- Stops a slide-in drone battery from rattling, by pushing it back against its latch hooks.
- Sits on the front face of the battery's flange, which stops 1.3 mm short of a fixed lip when latched.
- Lip: 16 mm wide, centred; its flat face runs from z=48.3 to 50.6 mm above the ground.
- On the flange, the battery case's roof is at z=47.6 below, with a 0.5 mm fillet where it meets the flange, and a connector's window begins at z=51.3 above.
- The battery weighs 82 g; the push should exceed its weight, 0.8 N, with the drone standing on its nose.
- Squeezed anew each time the battery is fitted.
- 30,000 a year.

The gap is 1.3 mm and varies with the scatter of several mouldings, so a soft spring with a long stroke suits it better than a moulded finger. I use a strip of adhesive foam, die-cut, stuck to the flange.

It is 2 mm thick and so is squeezed by 35% when the battery latches. The strip is 16 mm long, like the lip, and 3 mm high, which fits between the case's roof and the connector's window. It sits from z=47.8 to 50.8, so its lowest 0.3 mm lies on the fillet, which lifts that edge by 0.1 mm; soft foam takes that up. About 37 mm² of it meets the lip. To beat the battery's 0.8 N, the foam has to press with only 0.022 MPa, and the grade is chosen for that. Rounded corners keep the ends from peeling.

The model, in CadQuery:

```python
"""Pack buffer, before it is squeezed. z = 0 is the face stuck to the flange, and z points to the lip; y points up, from 49.3 mm above the ground."""

import cadquery as cq

BUFFER = (16, 3, 2)

result = (
    cq.Workplane("XY")
    .box(*BUFFER, centered=(True, True, False))
    .edges("|Z")
    .fillet(0.8)
)
```
